- Clamps the inner ring of a swivel bearing on the end of a motion platform's leg, and takes the leg's pull.
- Datum: the free face of the inner ring. The ring has a 15 mm bore, and its face reaches 21 mm diameter; outside that are the seal and the outer ring, which must stay free.
- The journal inside the ring ends 0.3 mm below the datum. An M6 socket head screw, with a 10 mm head, enters it on the axis and clamps with about 8 kN.
- The surrounding hub is open to 30 mm diameter.
- Over the screw head, the swinging joint comes within 14 mm of the datum; the head needs 6 mm of that.
- Leg pull: up to 5 kN.
- 360 a year, indoors.

The screw head presses near the middle and the ring pushes back near the rim, so this washer bends. A plain M6 washer is too small to span the 15 mm bore, and a large one, 1.6 mm thick, would dish. So it is turned from C45 bar, drilled and parted off.

At 20 mm across it covers most of the ring's face and stays inside the 21 mm limit, clear of the seal.

Thickness comes from the clamp force, which is larger than the pull. Across a diameter, half of 8 kN acts on a lever of about 3 mm, or 12 N m. With a 6.6 mm hole and 5 mm of thickness that gives about 215 MPa. At 3 mm it would be over 580 MPa, and the washer would dish.

Washer and screw head together stand 11 mm high, which leaves about 3 mm to the swinging joint. The ring side is faced flat, and the piece is blackened.

The model, in build123d:

```python
"""Swivel washer. Clamps the swivel's inner ring, and carries the leg's pull.

The screw's head bears on z = 0; the chamfered face, at z = 5, lies on the ring."""

from build123d import *

CLEAR = {3: 3.4, 4: 4.5, 5: 5.5, 6: 6.6, 8: 9, 10: 11}
EDGE = 0.3
SWIVEL_WASHER_T = 5
SWIVEL_WASHER_SHAPE = [(20, 0), (20, SWIVEL_WASHER_T, EDGE)]
DOWN = (Align.CENTER, Align.CENTER, Align.MAX)


def on_face(z, spots=((0, 0),), under=False):
    """Places on the level face at z, pointing out of it."""
    return Locations(*[Pos(x, y, z) * Rot(X=180 * under) for x, y in spots])


def bore(d, depth, lead_in=0.0):
    """A round hole into the face, with a chamfer at its mouth."""
    Cylinder(d / 2, depth, align=DOWN, mode=Mode.SUBTRACT)
    if lead_in:
        Cone(d / 2, d / 2 + lead_in, lead_in, align=DOWN, mode=Mode.SUBTRACT)


def chamfered(shape):
    """The (diameter, z) corners of a turned outline whose corners are (diameter, z) or (diameter, z, chamfer)."""
    ends = [(0, shape[0][1]), *shape, (0, shape[-1][1])]
    out = []
    for before, (d, z, *edge), after in zip(ends, shape, ends[2:]):
        for other in (before, after) if edge else ():
            way = Vector((other[0] - d) / 2, other[1] - z).normalized() * edge[0]
            out.append((d + 2 * way.X, z + way.Y))
        out += [] if edge else [(d, z)]
    return out


def half_outline(shape):
    return [(0, shape[0][1]), *((d / 2, z) for d, z in chamfered(shape)), (0, shape[-1][1])]


def half_section(shape):
    """The face that is revolved about z to give that outline."""
    with BuildSketch(Plane.XZ) as section:
        Polygon(*half_outline(shape), align=None)
    return section.sketch


shape = SWIVEL_WASHER_SHAPE
inside = CLEAR[6]
lead_in = 0

start, end = shape[0][1], shape[-1][1]
with BuildPart() as turned:
    revolve(half_section(shape), Axis.Z)
    for z in (start, end):
        with on_face(z, under=z == start):
            bore(inside, end - start, lead_in)

result = turned.part
```
